This piece roofs the body of a 26 g toy quadcopter and carries its power control. Datum: x right and y forward from the centre, z up from the landing feet; mm.

- Lower body: wall ends at z 23.8; nose y 33.5, tail y -27, sides x ±21.8. Locating holes, 1.5 across, at (±19, 0), open at z 23.4.
- Circuit board: top z 21.8. Holes for 1.4 screws from below at (0, 15) and (0, -17.4). The battery's socket hangs under it at (0, 19.6); the plug is pushed in from below, so the board needs backing there.
- Rotor guards at (±26.25, ±21.5): radius 18.9, pared to 18.05 toward the body, top z 26.5. They lift straight out.
- Canopy: 45.5 x 23.8, from y -25.5 to 20, underside z 26.6, screwed at its centre from below. An aerial rises into it.
- Switch: (0, 24.6), top z 23.8, 1.6 N, 0.13 travel.
- Openings: 3 mm lamp in the nose at z 23.8; micro-USB in the tail at z 23.
- Survives a 1 m drop. 200,000 a year.

The switch decides the most here. A separate button would need a guide and a catch to keep it in, so I cut a keyhole-shaped tongue in the roof. Its neck is 2.6 mm wide and thinned to 0.35 mm. The pin under it stands 0.15 mm above the switch, so it moves 0.28 mm in all, 3.5 mm from the hinge line: 0.08 rad. A low pip puts the finger over the pin, so a hard press goes into the switch and not the neck.

ABS, injection moulded with a 1 mm roof, suits the volume. A plain block under the canopy would leave the roof beside it solid down to z 25.6: 2.4 mm thick at about (±11, ±7) and 1.7 mm at (±5, -25), which would show sink marks. So the canopy's floor follows its outline, with a 0.9 mm wall round the recess, and these six patches are hollowed from below to leave 1 mm of roof. Where that wall runs into the body's side under the eave, all three together are still over 2 mm thick for some 2 mm, and 2.4 mm at most; nothing is left between them to hollow, and a sink mark may show there. Two bosses reach down to the circuit board, so the screws clamp board and shell together. A pointed dowel in each wing finds its locating hole.

The roof reaches to about 18.3 mm from each rotor axis, at least 0.2 mm clear of the pared guard. Under these eaves the side steps back, which keeps it thin. The lamp hole and charge port are open at the seam, so the mould needs no side core.

The model, in CadQuery:

```python
"""Top shell."""

import math
import cadquery as cq

ROTOR_X, ROTOR_Y = 26.25, 21.5
SPOKE_SKEW = 30
ROTORS = {
    "front right": (ROTOR_X, ROTOR_Y, 180 + SPOKE_SKEW, 1, 9),
    "rear right": (ROTOR_X, -ROTOR_Y, 180 - SPOKE_SKEW, -1, 10),
    "rear left": (-ROTOR_X, -ROTOR_Y, SPOKE_SKEW, 1, 17),
    "front left": (-ROTOR_X, ROTOR_Y, -SPOKE_SKEW, -1, 80),
}
WALL = 0.95
ROOF = 1.0  # thickness of the shell
DRAFT = 1.0
PLAY = 0.05
SLACK = 0.15  # round the guards, the lamp and the charge port, more than the mouldings scatter
PILOT_D = 1.1
CLEAR_D = 1.7
BOSS_D = 3.2
PILOT_DEPTH = 3.9
DECK_Z = 17.2
NOSE_Y, NOSE_X = 33.5, 4.3
CHEEK, SHOULDER_ANGLE = (6.1, 30.4), 161
WING_X = 21.8
TAIL_Y, TAIL_X = -27, 7.0
DUCT_R = 19.15
SEAM_Z = 23.8  # where the shell meets the frame
TOWERS = [(0, 15), (0, -17.4)]  # the shell's screws, which also clamp both ends of the flight board
DOWEL_X = 19
DOWEL_D = 1.3
DOWEL_Z = 21.9
CROWN = [(-28, 26.3), (-25, 27.5), (-20, 28.3), (-10, 28.9), (0, 29), (12, 28.9), (22, 28.4), (28, 27.8), (31, 27.2), (34.5, 26)]  # y, z
CROWN_R = 65  # across the body
TUMBLE = 0.985  # the shell's sides lean in to this share of their outline, 8 above the seam
EAVE_R, EAVE_ARC = 18.25, 39  # the roof reaches out to the thin side of each guard, so many degrees to either side of its heading, the third figure in ROTORS
KEY_Y, KEY_D, KEY_NECK_W, KEY_ROOT_Y, KEY_SLIT, KEY_BLEND = 24.8, 3.8, 2.6, 28.6, 0.5, 1.2
KEY_PIP_R, KEY_PIP_TOP = 2.5, 28.45  # a low, spherical pip takes the finger, straight over the pin
KEY_Z, KEY_T, KEY_FLEX, KEY_PIN_D = 27.4, 0.35, 2.4, 1.3  # the neck is thinned from below over that length, and bends about 1%
KEY_ROOT_R = 0.6  # blends the neck into the roof and into the disc
BACKING_Y, BACKING_SIZE = 21.4, (2.0, 0.9)  # a post that backs the flight board over the cell's socket
CANOPY_FRONT = 20
CANOPY_X = 12.5
CANOPY_CORNERS = [(1.7, -25.5, 3.2), (5.7, -20.6, 14), (9.0, -9.2, 25), (CANOPY_X, 0, 8), (8.5, 9.8, 22), (6.2, CANOPY_FRONT, 2.6)]
SEAT_Z = 26.6  # floor of the canopy's recess
WINDOW, WINDOW_FRONT = [(9.6, 2.6), (7.2, 9.5), (5.5, 15)], 12.7
GUARD_OUT = 18.9
GUARD_TOP = 26.5
GUARD_RIM, GUARD_SHOULDER = 17.6, 25.8
BOARD_T = 0.8
BOARD_Z = 21.0
BOARD_TOP = BOARD_Z + BOARD_T
SWITCH_Y = KEY_Y - 0.2
SWITCH_H = 2.0
KEY_GAP = 0.15
LED_D = 3
USB_SIZE = (7.5, 5.05, 2.45)
USB_FLARE = 0.25


def lean(height, angle=DRAFT):
    """How far a drafted face moves over that height."""
    return height * math.tan(math.radians(angle))


def both_sides(half):
    """The corners of a symmetric outline, from those of its right half."""
    return [*half, *[(-x, y) for x, y in reversed(half) if x]]


def round_rotor(side, radius, angle):
    """A point at that radius and angle from the front (1) or rear (-1) right rotor."""
    return ROTOR_X + radius * math.cos(math.radians(angle)), side * ROTOR_Y + radius * math.sin(math.radians(angle))


def corners_near(face, points, reach=1.0):
    return [v for v in face.Vertices() if any(math.hypot(abs(v.X) - x, v.Y - y) < reach for x, y in points)]


def turned(profile):
    """A solid of revolution about Z from (radius, z) corners."""
    return cq.Workplane("XZ").polyline(profile).close().revolve(360, (0, 0), (0, 1))


def port_room():
    """The opening in the tail, which frame and shell close round the charge socket's lip."""
    width, _, height = USB_SIZE
    return (
        cq.Workplane("XZ", origin=(0, TAIL_Y + WALL / 2, BOARD_TOP + height / 2))
        .rect(width + 2 * (USB_FLARE + SLACK), height + 2 * (USB_FLARE + SLACK))
        .extrude(WALL, both=True)
        .edges("|Y")
        .fillet(0.5)
    )


def eave(name):
    """Start, middle and end of the roof's edge beside the front or rear right guard, anticlockwise."""
    _, y, heading, _, _ = ROTORS[name]
    return [round_rotor(y / ROTOR_Y, radius, heading + turn) for radius, turn in ((DUCT_R, -EAVE_ARC), (EAVE_R, 0), (DUCT_R, EAVE_ARC))]


def body_plan(eaves=False):
    """The body between the guards. With eaves: the shell's roof, which reaches further out."""
    wing_y = ROTOR_Y - math.sqrt(DUCT_R**2 - (ROTOR_X - WING_X) ** 2)
    waist = round_rotor(-1, DUCT_R, 180)
    shoulder = round_rotor(1, DUCT_R, SHOULDER_ANGLE)
    front, rear = eave("front right"), eave("rear right")
    side = cq.Workplane("XY").moveTo(TAIL_X, TAIL_Y).lineTo(*(rear[-1] if eaves else waist))
    if eaves:
        side = side.threePointArc(rear[1], rear[0])
    side = side.radiusArc((WING_X, -wing_y), DUCT_R).lineTo(WING_X, wing_y)
    if eaves:
        side = side.radiusArc(front[-1], DUCT_R).threePointArc(front[1], front[0])
    side = side.radiusArc(shoulder, DUCT_R).threePointArc(CHEEK, (NOSE_X, NOSE_Y)).wire().val()
    ends = [cq.Edge.makeLine(cq.Vector(-x, y, 0), cq.Vector(x, y, 0)) for x, y in ((TAIL_X, TAIL_Y), (NOSE_X, NOSE_Y))]
    plan = cq.Face.makeFromWires(cq.Wire.assembleEdges([*side.Edges(), *side.mirror("YZ").Edges(), *ends]))
    plan = plan.fillet2D(1.4, corners_near(plan, [(NOSE_X, NOSE_Y), (WING_X, wing_y), (WING_X, -wing_y)]))
    plan = plan.fillet2D(1.8, corners_near(plan, [(TAIL_X, TAIL_Y), shoulder]))
    if eaves:
        plan = plan.fillet2D(3, corners_near(plan, [front[0], front[-1], rear[0], rear[-1]], 0.01))
    return plan


def canopy_plan():
    corners = both_sides([corner[:2] for corner in CANOPY_CORNERS])
    plan = cq.Face.makeFromWires(cq.Wire.makePolygon([cq.Vector(x, y, 0) for x, y in corners], close=True))
    for x, y, radius in CANOPY_CORNERS:
        plan = plan.fillet2D(radius, corners_near(plan, [(x, y)], 0.01))
    return plan


def prism(plan, z, height, inset=0.0, taper=0.0):
    """An outline, set in by inset, drawn from z up with its draft."""
    outline = plan.outerWire()
    if inset:
        outline = outline.offset2D(-inset, "intersection")[0]
    face = cq.Face.makeFromWires(outline.translate(cq.Vector(0, 0, z)))
    return cq.Workplane(obj=cq.Solid.extrudeLinear(face, cq.Vector(0, 0, height), taper))


def crown(depth=0.0):
    """All that lies under the shell's roof, or under a skin that deep inside it."""
    centre_z = max(z for _, z in CROWN) - CROWN_R
    return (
        cq.Workplane("YZ")
        .spline([(y, z - depth) for y, z in CROWN])
        .lineTo(CROWN[-1][0], centre_z)
        .lineTo(CROWN[0][0], centre_z)
        .close()
        .revolve(60, (0, centre_z), (1, centre_z))
        .rotate((0, 0, centre_z), (0, 1, centre_z), -30)
    )


def guard_room():
    """The hollow under an eave, which keeps the shell's side as thin as its roof."""
    return turned([(0, DECK_Z), (GUARD_OUT + SLACK, DECK_Z), (GUARD_OUT + SLACK, GUARD_SHOULDER + SLACK), (GUARD_RIM + SLACK, GUARD_TOP + SLACK), (0, GUARD_TOP + SLACK)])


def screw_boss(height, depth=PILOT_DEPTH):
    """A boss that stands on z = 0, with its pilot hole and lead-in opening downward."""
    return turned([(PILOT_D / 2 + SLACK, 0), (BOSS_D / 2, 0), (BOSS_D / 2 + lean(height), height), (0, height), (0, depth), (PILOT_D / 2, depth), (PILOT_D / 2, SLACK)])


def key_prism(grow, height):
    """The keyhole outline of the power key, or of its slit, with the neck blended into the disc, drawn up from the seam."""
    radius, neck = KEY_D / 2 + grow, KEY_NECK_W / 2 + grow
    neck_y = KEY_Y + math.sqrt(radius**2 - neck**2)
    return (
        cq.Workplane("XY", origin=(0, 0, SEAM_Z))
        .moveTo(-neck, KEY_ROOT_Y)
        .lineTo(-neck, neck_y)
        .threePointArc((0, KEY_Y - radius), (neck, neck_y))
        .lineTo(neck, KEY_ROOT_Y)
        .close()
        .extrude(height)
        .edges("|Z")
        .edges("<Y")
        .fillet(KEY_BLEND - grow)
    )


def make_top_shell():
    tall = 8
    outline = body_plan(eaves=True).outerWire()
    sections = [outline.scale(size).translate(cq.Vector(0, 0, z)) for z, size in ((SEAM_Z, 1), (SEAM_Z + tall, TUMBLE))]
    shell = cq.Workplane(obj=cq.Solid.makeLoft(sections)).intersect(crown())
    shell = shell.faces("%REVOLUTION").edges().fillet(0.6)
    for x, y, heading, _, _ in ROTORS.values():
        shell = shell.cut(guard_room().rotate((0, 0, 0), (0, 0, 1), heading).translate((x, y, 0)))
    hollow = prism(body_plan(), SEAM_Z, tall, ROOF + PLAY, DRAFT).intersect(crown(ROOF))
    # floor under the canopy and wall round its recess; they follow its outline, so the roof beside them stays thin
    hollow = hollow.cut(prism(canopy_plan(), SEAT_Z - ROOF, tall, -ROOF))
    shell = shell.cut(hollow).cut(prism(canopy_plan(), SEAT_Z, tall, -2 * PLAY))

    # two windows in that floor, and the hole for the canopy's screw
    seat = cq.Workplane("XY", origin=(0, 0, SEAT_Z))
    beyond = cq.Workplane("XY", origin=(0, WINDOW_FRONT, SEAT_Z)).box(2 * WING_X, 5, 2 * tall, centered=(True, False, True))
    windows = (
        seat.polyline(both_sides(WINDOW))
        .close()
        .extrude(-ROOF)
        .mirror("XZ", union=True)
        .cut(beyond)
        .edges("|Z")
        .fillet(1)
    )
    screw_hole = cq.Workplane("XY", origin=(0, 0, SEAT_Z)).circle(CLEAR_D / 2).extrude(-ROOF)
    shell = shell.cut(windows).cut(screw_hole)

    # two screw bosses and a backing post stand on the flight board; a pointed dowel hangs in each wing
    for x, y in TOWERS:
        pilot = cq.Workplane("XY", origin=(x, y, BOARD_TOP)).circle(PILOT_D / 2).extrude(PILOT_DEPTH)
        shell = shell.cut(pilot).union(screw_boss(SEAT_Z - BOARD_TOP - 0.2).translate((x, y, BOARD_TOP)))
    height = KEY_Z + ROOF / 2 - BOARD_TOP
    post = (
        cq.Workplane("XY", origin=(0, BACKING_Y, BOARD_TOP))
        .rect(*BACKING_SIZE)
        .workplane(offset=height)
        .rect(*[size + 2 * lean(height) for size in BACKING_SIZE])
        .loft()
    )
    shell = shell.union(post)
    height = SEAT_Z - ROOF - DOWEL_Z
    dowel = turned([(0, 0), (DOWEL_D / 2 - 0.3, 0), (DOWEL_D / 2 - lean(height), 0.5), (DOWEL_D / 2, height), (0, height)])
    for x in (DOWEL_X, -DOWEL_X):
        shell = shell.union(dowel.translate((x, 0, DOWEL_Z)))

    # power key: a springy tongue, with a pip for the finger and under it a round-tipped pin that reaches the switch
    slit = key_prism(KEY_SLIT, tall).cut(key_prism(0, tall))
    slit = slit.edges("|Z").edges(">Y").fillet(KEY_SLIT / 2 - PLAY)
    relief = (
        cq.Workplane("XY", origin=(0, KEY_ROOT_Y + KEY_ROOT_R / 2 - KEY_FLEX, SEAM_Z))
        .box(KEY_NECK_W + KEY_SLIT, KEY_FLEX, tall, centered=(True, False, False))
        .intersect(crown(KEY_T))
        .faces(">Z")
        .edges("<Y or >Y")
        .fillet(KEY_ROOT_R)
    )
    pip = (
        cq.Workplane("XY")
        .sphere(KEY_PIP_R)
        .rotate((0, 0, 0), (1, 0, 0), 90)
        .translate((0, KEY_Y, KEY_PIP_TOP - KEY_PIP_R))
        .cut(crown(KEY_T / 2))
    )
    pin_z = BOARD_TOP + SWITCH_H + KEY_GAP
    pin_h = KEY_Z + KEY_T - pin_z
    pin = (
        cq.Workplane(obj=cq.Solid.makeCone(KEY_PIN_D / 2 - lean(pin_h), KEY_PIN_D / 2, pin_h))
        .faces("<Z")
        .edges()
        .fillet(0.5)
        .translate((0, SWITCH_Y, pin_z))
    )
    shell = shell.cut(slit).cut(relief).union(pip).union(pin)

    lamp = cq.Workplane("XZ", origin=(0, NOSE_Y, SEAM_Z)).circle(LED_D / 2 + SLACK).extrude(2 * WALL, both=True)
    return shell.cut(port_room()).cut(lamp)


result = make_top_shell()
```
